- Seats the upper edge of a glass display pane in a groove of an aluminium bar, without rattle and without hard contact.
- Pane: 6 mm thick at this edge and 696 mm long over its display.
- Groove: 10 mm wide, 13 mm deep, open downward, 708 mm long. The pane's edge stands 8 mm inside it, so 5 mm remain above.
- The pane's height varies by up to 2 mm. The bar's weight must never rest on the glass.
- The bar is lowered over the pane, with the gasket already on the glass.
- Visitors push on the pane from both sides.
- Visible from below as a thin line; it should not stick out of the groove.
- Indoor use, one per robot, 200 a year.

The gasket is a channel that slips over the pane's edge, cut to 696 mm from extruded EPDM glazing profile. Rubber keeps the glass off the aluminium and stays springy for years.

Outside it is 10 mm wide and fills the groove. Inside, two lips near the mouth stand 5.1 mm apart, 0.45 mm a side too close for the 6 mm pane. Until the bar is on, the pane spreads the legs to about 10.9 mm at the mouth, and their spring holds the gasket on the glass. The groove then squeezes each lip from 2.45 to 2 mm, by 18 %, so the bar needs a firm push over its last few millimetres, with soapy water on the gasket's outside. Above the lips the channel is 6.4 mm wide, so it slides on easily.

The roof is 2 mm thick. Of the 5 mm above the pane, 3 mm stay free, more than the pane's 2 mm variation, so the bar does not bear on the glass. The roof's upper edges are bevelled to find the groove. The legs end 5.5 mm below the pane's edge, which is 2.5 mm inside the bar's underside with a pane of nominal height. The gasket sits on the pane, so on one that is 2 mm short 0.5 mm of that is left; legs 2 mm longer would stick out of the groove there by 1.5 mm.

CAD program (OpenSCAD, mm):

```openscad
// Top gasket.

$fn = 96;

HEIGHT = 1745;
BAR_H = 21;
BAR_Z = HEIGHT - BAR_H;
BAR_GROOVE_W = 10;
GLASS_T = 4;
GLASS_TOP = 1732;
PANEL_W = 696;
PANEL_T = 1.5;
FILM_T = 0.5;
STACK_T = GLASS_T + FILM_T + PANEL_T;
GASKET_WALL = 2;
GASKET_SQUEEZE = 0.45;
GASKET_LIP = 2.5;
GLASS_SHORT = 2;  // a pane may be so much short, and the gasket still ends inside the groove

// A channel whose two lips grip the pane's top edge; the edge lies on y = 0.
module gasket_section() {
    outer = BAR_GROOVE_W / 2;
    lip = STACK_T / 2 - GASKET_SQUEEZE;
    wall = STACK_T / 2 + 0.2;
    low = BAR_Z + 0.5 + GLASS_SHORT - GLASS_TOP;
    half = [
        [wall, 0],
        [wall, low + GASKET_LIP + 1],
        [lip, low + GASKET_LIP],
        [lip, low],
        [outer, low],
        [outer, GASKET_WALL - 1.5],
        [outer - 1, GASKET_WALL]
    ];
    polygon(concat(half, [for (i = [len(half) - 1 : -1 : 0]) [-half[i][0], half[i][1]]]));
}

module gasket() {
    rotate([90, 0, 90])
        linear_extrude(height = PANEL_W, center = true)
            gasket_section();
}

gasket();
```
